Please design the structure inside a car door's pull grip. Measure x forwards, y into the door from its skin, z up from the grip's middle. A hand pulls outwards at x = 19 with up to 500 N. The grip swings 8.7° on an upright 5 mm pin at x = 109, y = 8. A cosmetic shell, 201.5 x 29 mm outside and 2.2 mm thick, covers it from x = -81.5 to 120 and from y = -11 out to -41; its 7 mm bosses end at y = -26.3 and -19 and take 3.5 mm screws at x = -45.5 and 89.5. At rest the grip's back lies on two 3 mm rubber pads at x = -54.5 and 89.5, whose faces are at y = -11. The rear end runs through a guide centred on x = -71.7, 22 mm wide and 13.2 mm high, whose inner face at y = 17 must stop the swing. There it also drives a counterweighted crank's finger, both ways: 5 mm thick at x = -68, with a nose of 4.5 mm radius, 36 mm below a lengthwise shaft at y = 23, z = 31. The finger starts 26° inward and ends 18° outward. Fingers need x = -30 to 70 free out to y = -20. Wet, -40 to 85 C; 100,000 a year.

The hinge takes 233 N of the pull and the stop 267 N, so the bar bends with 233 x 90 = 21 N m under the hand. An I-section in PA6-GF30, with flanges and web about 3 mm thick, has a modulus of some 460 mm³ there: 46 MPa. It is injection moulded and parted through the web. Ribs cross the pockets, and 2.5 mm holes drain them.

The leg is an arc about the hinge, so it keeps its place in the guide as it slides. It is 13 mm high, which leaves 0.1 mm above and below. A hook reaches 5.5 mm forwards and lands on the guide's end at full swing. It points the way the leg moves when the bar bows.

A 9.5 x 10.4 mm window holds the 9 mm nose on both sides, with a 20° lead at the top for fitting. The hinge bore is 5.2 mm. Wells take the shell's bosses and the screw heads.

CAD program (CadQuery, mm):

```python
"""Grip core."""

import cadquery as cq
from math import asin, atan2, cos, degrees, hypot, radians, sin, tan

WALL = 2.5
RIB = 1.5
DRAFT = 0.6
LENGTH = 280
HEIGHT = 92
POCKET_X = 17
SEAT_Y = -8
GUIDE_H = 20.5
GUIDE_Y = 17
HINGE_X, HINGE_Y = 109, 8
HUB_BORE = 5.2
PAD_T = 3
GRIP_X0, GRIP_X1, GRIP_H, GRIP_DRAFT, REAR_BEVEL, FRONT_BEVEL = -81.5, 120, 29, 4.5, 38, 30
BASE_Y, NOSE_Y, BOW_X, BOW_R, GRIP_CROWN_R, EDGE_R = SEAT_Y - PAD_T, -41, -2, 580, 60, 3.5
ARCH_X0 = -49
ARCH_X1 = 82.5
ARCH_RS = (17, 13)
ARCH_LEANS = (28, 16)
BAR_T = 15
SHELL, CORE_WALL, CORE_GAP, CORE_RIBS, RIB_PITCH, DRAIN_D = 2.2, 3, 0.25, 5, 22, 2.5
LEG_X, LEG_W, LEG_H, LEG_Y, HOOK_W, HOOK_T, ARM_W = -69.5, 15, 13, 48, 5.5, 4.5, 14
WINDOW_W, WINDOW_L, WINDOW_LEAD = 9.5, 10.4, 20
SCREWS, SCREW_BOSS_D = ((-45.5, -23.8), (89.5, -16.5)), 7
SCREW_HEAD_D = 6.6
CLEAR_D = 3.8
SHAFT_Y = 23
CRANK_LEAN = 26
SWING = 44
FINGER_X = LEG_X + 1.5
FINGER_L = 36
FINGER_T = 5
NOSE_R = 4.5
NOSE_X, REST_Y, WINDOW_Y = HINGE_X - FINGER_X - FINGER_T / 2, *[SHAFT_Y + FINGER_L * sin(radians(CRANK_LEAN - turn)) + NOSE_R for turn in (0, SWING)]
PULL = round(degrees(atan2(REST_Y - HINGE_Y, NOSE_X) - asin((WINDOW_Y - HINGE_Y) / hypot(REST_Y - HINGE_Y, NOSE_X))), 2)
PULLED = cq.Location((HINGE_X, HINGE_Y, 0)) * cq.Location((0, 0, 0), (0, 0, 1), -PULL) * cq.Location((-HINGE_X, -HINGE_Y, 0))  # places on the grip, given where they lie at full pull


def slope(angle):
    return tan(radians(angle))


def rounded(corners):
    """A face through corners (x, y) or (x, y, radius)."""
    sketch = cq.Sketch().polygon([c[:2] for c in (*corners, corners[0])])
    for x, y, radius in (c for c in corners if len(c) == 3):
        sketch = sketch.reset().vertices(cq.NearestToPointSelector((x, y, 0))).fillet(radius)
    return sketch.reset()


def grown(sketch, amount):
    """A sketch with the outline of each face moved out by amount."""
    outlines = cq.Sketch()
    for face in sketch:
        for wire in face.outerWire().offset2D(amount):
            outlines = outlines.face(wire)
    return outlines


def drafted(sketch, start, end):
    """A sketch drawn with draft from start to end off the parting plane, on both sides of it."""
    return (
        cq.Workplane("XY", origin=(0, 0, start))
        .placeSketch(sketch)
        .extrude(end - start, taper=DRAFT)
        .mirror("XY", (0, 0, 0), union=True)
    )


def peg(x, d, y0, y1):
    """A round boss or cored hole along y: d across at y1, wider toward y0."""
    depth = abs(y1 - y0)
    return cq.Solid.makeCone(d / 2 + depth * slope(DRAFT), d / 2, depth, cq.Vector(x, y0, 0), cq.Vector(0, y1 - y0, 0))


def grip_plan(inset):
    """The grip's bevelled ends as seen from above, out to beyond the bow."""
    deep = BASE_Y - NOSE_Y + 1
    x0, x1 = GRIP_X0 + inset / cos(radians(REAR_BEVEL)), GRIP_X1 - inset / cos(radians(FRONT_BEVEL))
    return rounded([(x0, BASE_Y), (x0 + deep * slope(REAR_BEVEL), NOSE_Y - 1), (x1 - deep * slope(FRONT_BEVEL), NOSE_Y - 1), (x1, BASE_Y)])


def grip_body(inset):
    bow_y = NOSE_Y + BOW_R
    base_z = GRIP_H / 2 - inset
    nose_z = base_z - (BASE_Y - NOSE_Y + 1) * slope(GRIP_DRAFT)
    plan = cq.Workplane("XY").placeSketch(grip_plan(inset)).extrude(GRIP_H, both=True)
    section = (
        cq.Workplane("YZ")
        .polyline([(BASE_Y, -base_z), (BASE_Y, base_z), (NOSE_Y - 1, nose_z), (NOSE_Y - 1, -nose_z)])
        .close()
        .extrude(LENGTH, both=True)
    )
    return (
        cq.Workplane("YZ", origin=(BOW_X, 0, 0))
        .moveTo(NOSE_Y + GRIP_CROWN_R, 0)
        .circle(GRIP_CROWN_R - inset)
        .revolve(30, (bow_y, 0, 0), (bow_y, 1, 0))
        .rotate((BOW_X, bow_y, 0), (BOW_X, bow_y, 1), -15)
        .intersect(plan)
        .intersect(section)
        .edges("not >Y")
        .fillet(EDGE_R - inset)
    )


def arch():
    """The room for the fingers, as seen from above."""
    rear, front = map(slope, ARCH_LEANS)
    sketch = (
        rounded([(ARCH_X0 - 3 * rear, BASE_Y + 3), (ARCH_X0 + 30 * rear, BASE_Y - 30), (ARCH_X1 - 30 * front, BASE_Y - 30), (ARCH_X1 + 3 * front, BASE_Y + 3)])
        .push([(BOW_X, NOSE_Y + BOW_R)])
        .circle(BOW_R - BAR_T, mode="i")
    )
    for x, radius in zip((ARCH_X0, ARCH_X1), ARCH_RS):
        sketch = sketch.reset().vertices(cq.NearestToPointSelector((x, NOSE_Y, 0))).fillet(radius)
    return sketch.reset()


def screw_wells():
    """Counterbored holes for the grip's screws."""
    return [well for x, y in SCREWS for well in (peg(x, SCREW_HEAD_D + 0.5, LEG_Y + 20, y), peg(x, CLEAR_D, y, y - WALL))]


def boss_wells():
    """Round wells for the shell's bosses. They pierce the outer flange, which runs on above and below them."""
    return [peg(x, SCREW_BOSS_D + 0.2, NOSE_Y, y - WALL + 0.15) for x, y in SCREWS]


def window():
    """It holds the crank's finger both ways, so that grip and weight balance in a crash from either side."""
    sections = []
    for z in (-LEG_H / 2 - 1, 0, LEG_H / 2 + 1):
        grow, lead = abs(z) * slope(DRAFT), max(z, 0) * slope(WINDOW_LEAD)
        section = cq.Sketch().rect(WINDOW_W + 2 * grow, WINDOW_L + 2 * (grow + lead)).vertices().fillet(0.6).reset()
        sections.append(section.moved(PULLED * cq.Location((LEG_X, WINDOW_Y + 0.15 - WINDOW_L / 2, z))))
    return cq.Workplane("XY").placeSketch(*sections).loft(ruled=True)


def leg_plan(w, root, end):
    """An arc about the hinge, so that it keeps its place in the guide."""
    return (
        cq.Sketch()
        .push([(HINGE_X, HINGE_Y)])
        .circle(HINGE_X - LEG_X + w / 2)
        .circle(HINGE_X - LEG_X - w / 2, mode="s")
        .reset()
        .push([(LEG_X, (root + end) / 2)])
        .rect(HEIGHT, end - root, mode="i")
        .reset()
        .vertices()
        .fillet(1)
        .reset()
    )


def make_grip_core():
    """An I-section that carries the pull, with the windowed leg and the hinge arm"""
    inset, corner, side, end = SHELL + CORE_GAP, 0.8, LEG_X + LEG_W / 2, GUIDE_Y + HOOK_T
    bar = grip_plan(inset).face(arch(), mode="s")
    leg = leg_plan(LEG_W, BASE_Y - 2, LEG_Y)
    arm = (
        cq.Sketch()
        .segment((HINGE_X - ARM_W / 2, BASE_Y - 2), (HINGE_X + ARM_W / 2, BASE_Y - 2))
        .segment((HINGE_X + ARM_W / 2, HINGE_Y))
        .arc((HINGE_X, HINGE_Y + ARM_W / 2), (HINGE_X - ARM_W / 2, HINGE_Y))
        .close()
        .assemble()
    )
    # The hook lands flat on the guide's end at full pull. It points forward, the way that the leg moves when the bar bows
    hook = rounded([(side - 2, GUIDE_Y), (side + HOOK_W, GUIDE_Y, 0.4), (side + HOOK_W, end - 1, 1), (side - 2, end)]).moved(PULLED)
    inside = grown(
        cq.Sketch().face(bar).push([(BOW_X, NOSE_Y + BOW_R)]).circle(BOW_R - inset - 0.5, mode="i").reset(),
        -CORE_WALL - corner,
    )
    ribs = [(POCKET_X + (i - (CORE_RIBS - 1) / 2) * RIB_PITCH, BASE_Y) for i in range(CORE_RIBS)]
    arm_pocket = (
        cq.Sketch()
        .push([(HINGE_X, (HINGE_Y + BASE_Y - 5) / 2)])
        .rect(ARM_W - 2 * CORE_WALL, HINGE_Y - BASE_Y - 7)
        .reset()
        .vertices()
        .fillet(corner)
        .reset()
    )
    pockets = (
        grown(
            cq.Sketch()
            .face(inside)
            .push(SCREWS)
            .rect(SCREW_BOSS_D + 2 * (WALL + corner), HEIGHT, mode="s")
            .reset()
            .push(ribs)
            .rect(RIB + 2 * corner, HEIGHT, mode="s")
            .reset(),
            corner,
        )
        .face(leg_plan(LEG_W - 2 * CORE_WALL, BASE_Y + 1, REST_Y - WINDOW_L - 1.5 * CORE_WALL))
        .face(arm_pocket)
    )
    reliefs = grown(
        cq.Sketch().push(SCREWS).rect(SCREW_BOSS_D - 2 * corner, HEIGHT).reset().face(inside, mode="i"),
        corner,
    )
    drains = (
        cq.Workplane("XY")
        .pushPoints([pocket.Center().toTuple()[:2] for pocket in pockets])
        .circle(DRAIN_D / 2)
        .extrude(CORE_WALL, both=True)
    )
    core = drafted(bar, 0, GRIP_H / 2).intersect(grip_body(inset))
    for sketch in (leg, arm, hook):
        core = core.union(drafted(sketch, 0, LEG_H / 2))
    core = (
        core.cut(drafted(pockets, GRIP_H / 2, CORE_WALL / 2))
        .cut(drafted(reliefs, GRIP_H / 2, SCREW_BOSS_D / 2 + WALL))
        .cut(drains)
        .cut(window())
    )
    for well in (*screw_wells(), *boss_wells()):
        core = core.cut(well)
    hub = cq.Workplane("XY").moveTo(HINGE_X, HINGE_Y).circle(HUB_BORE / 2).extrude(GUIDE_H / 2, both=True)
    return core.cut(hub)  # runs on the hinge pin


result = make_grip_core()
```
